Please design the roof of a small racing quadcopter's frame. It ties the posts together and carries the battery. Datum: craft centre, y rearward, x sideways.

M3 screws from above go into posts at (±13, ±29) and (±13, 80), and into the camera cage at (±13.5, -66). Two 20 mm straps, 1.5 mm thick, run under the plate and up both edges, centred at y = 7 and 44. They bend round an inside radius of 2 mm and have to stay within x = ±16.5, where the side covers begin. The boards underneath need air through the battery area. The pack lies on a 2 mm rubber pad.

Loads: the pack presses with 24 N, and in a crash each strap pulls up with 110 N. The frame leaves 2 mm between the plate's underside and the board screws. Every gram counts. Dry outdoor use, 5,000 a year.

The straps' pull sets the strength and the mass sets everything else, so I rout the plate from 2 mm 7075-T6 and anodise it.

The edge is notched to x = ±14.5 at each strap, and the floor's lower edge is rounded to 2 mm, the plate's whole thickness. That gives the strap its bend; a square edge would cut into the webbing in a crash. With 1.5 mm of webbing, the strap's outside lies at 14.5 + 1.5 = 16 mm, inside the covers. Each notch is 22 mm long at its floor, 1 mm more than the strap at either end. A ball cutter mills the rounding from below, in the same clamping as the pockets. The rounded floors weigh about 0.8 g more than square ones at x = ±12.5 would.

Pockets 1.2 mm deep in the underside leave a 0.8 mm skin and take out mass. They stop short of the middle of each strap. The air goes up between the straps, which would shut any vent above them: through two slots at (±6, 25), 10 mm long in y and 5 mm wide, and a round vent of 5 mm at (0, 20). The pack on a whole pad would shut these from above. I therefore ask the pad's designer to leave the pad out from y = 18 to 33, so that the air gets out at both sides, through about 9 x 2 mm beside each post screw's head. The pack still shuts nearly all of the two vents at y = -5 and the two 16 x 5 mm slots at y = 58, which mostly save mass.

The weakest section lies at the rear strap's edge, where pocket and slots meet. Taken as a beam between the posts, it carries 110 x 15/51 x 27 = 870 N mm. On a section modulus of 7.1 mm³, the rounded edges included, that is about 120 MPa, a quarter of yield.

CAD program (CadQuery, mm):

```python
"""Top plate."""

import math
import cadquery as cq

TOP_T = 2
BODY_HALF = 16.5
POST_X = 13
POST_Y = 29
TAIL_POST_Y = 80
NOSE_X = 13.5
NOSE_TOP_Y = -66
TAIL_END = 86
M3_CLEAR = 3.2
SKIN, WINDOW_R = 0.8, 2
TOP_TRAYS = [[(9.5, -61.5), (9.5, -25), (13, -22), (13, -10)], [(9, 16), (9, 38)], [(9, 48), (9, 56), (13, 59), (13, 73), (9, 76), (9, 83)]]  # the plate keeps its full thickness over the middle of each strap
PRONG_Y = -46.5
STRAP_W = 20
STRAP_YS = (7, 44)
STRAP_NOTCH_X = 14.5
STRAP_TURN_R = 2  # the strap's bend round the notch's floor
VENT_HOLE = 5
VENT_SLOT = 16
GAP_SLOT = 10


def both_sides(half):
    """The corners of the half at x >= 0, and their mirror images."""
    return [*half, *[(-x, y, *rest) for x, y, *rest in reversed(half) if x]]


def pairs(*points):
    return [(side * x, y) for x, y in points for side in (1, -1)]


def outline(corners):
    """A closed outline inside the corners (x, y, radius)."""
    points = [cq.Vector(x, y) for x, y, _ in corners]
    sketch = cq.Workplane("XY")
    for k, (at, corner) in enumerate(zip(points, corners)):
        radius = corner[2]
        come = (at - points[k - 1]).normalized()
        go = (points[(k + 1) % len(points)] - at).normalized()
        turn = come.getAngle(go)
        back, sag = radius * math.tan(turn / 2), radius * (1 / math.cos(turn / 2) - 1)
        start, middle, end = at - come * back, at + (go - come).normalized() * sag, at + go * back
        sketch = sketch.lineTo(start.x, start.y) if k else sketch.moveTo(start.x, start.y)
        sketch = sketch.threePointArc((middle.x, middle.y), (end.x, end.y))
    return sketch.close()


POST_HOLES = pairs((POST_X, -POST_Y), (POST_X, POST_Y))
TAIL_HOLES = pairs((POST_X, TAIL_POST_Y))


def window(corners):
    return outline([(x, y, WINDOW_R) for x, y in corners])


def strap_notch(y, edge, floor):
    """The corners of a notch for the strap at y, from the nose toward the tail."""
    half = STRAP_W / 2 + 1
    return [(edge, y - half - 1.5, 1), (floor, y - half, 1.6), (floor, y + half, 1.6), (edge, y + half + 1.5, 1)]


PAD_VENTS = pairs((5.3, -5)) + [(0, 20)]
PAD_SLOTS = pairs((5.5, 58))
GAP_SLOTS = pairs((6, 25))  # between the straps, where the pad has to be left out


def top_pockets():
    """Each pocket's outline and depth, in the underside."""
    return [(window(both_sides(half)), TOP_T - SKIN) for half in TOP_TRAYS]


waist = [(BODY_HALF, -59, 6), (BODY_HALF - 2, -55, 6), (BODY_HALF - 2, -38, 6), (BODY_HALF, -34, 6)]
half = [(7, NOSE_TOP_Y + 2, 5), (11, NOSE_TOP_Y - 4, 2), (BODY_HALF + 0.3, NOSE_TOP_Y - 4, 3), *waist,
        *[c for y in STRAP_YS for c in strap_notch(y, BODY_HALF, STRAP_NOTCH_X + 0.1)], (BODY_HALF, TAIL_END, 3)]  # the rounding takes the floor's last 0.1
plate = (
    outline(both_sides(half)).extrude(TOP_T)
    .pushPoints([*POST_HOLES, *TAIL_HOLES, *pairs((NOSE_X, NOSE_TOP_Y))]).circle(M3_CLEAR / 2).cutBlind(TOP_T)
    .pushPoints(PAD_VENTS).circle(VENT_HOLE / 2).cutBlind(TOP_T)
    .pushPoints(PAD_SLOTS).slot2D(VENT_SLOT, VENT_HOLE, 90).cutBlind(TOP_T)
    .pushPoints(GAP_SLOTS).slot2D(GAP_SLOT, VENT_HOLE, 90).cutBlind(TOP_T)
    .pushPoints([(0, -22.5)]).slot2D(14, 4).cutBlind(TOP_T)
    .pushPoints([(0, PRONG_Y)]).slot2D(22, 12, 90).cutBlind(TOP_T)
)
for pocket, depth in top_pockets():
    plate = plate.cut(pocket.extrude(depth))
for y in STRAP_YS:  # round the lower edge of both notches' floors
    section = cq.Workplane("XZ", origin=(0, y + STRAP_W / 2 + 1, 0))
    turns = (
        section.pushPoints(pairs((STRAP_NOTCH_X - STRAP_TURN_R, STRAP_TURN_R)))
        .circle(STRAP_TURN_R)
        .extrude(STRAP_W + 2, combine=False)
    )
    rounding = (
        cq.Workplane("XZ", origin=(0, y + STRAP_W / 2 + 1, 0))
        .pushPoints(pairs((STRAP_NOTCH_X, TOP_T / 2)))
        .rect(2 * STRAP_TURN_R, 2 * TOP_T)
        .extrude(STRAP_W + 2)
        .cut(turns)
    )
    plate = plate.cut(rounding)

result = plate
```
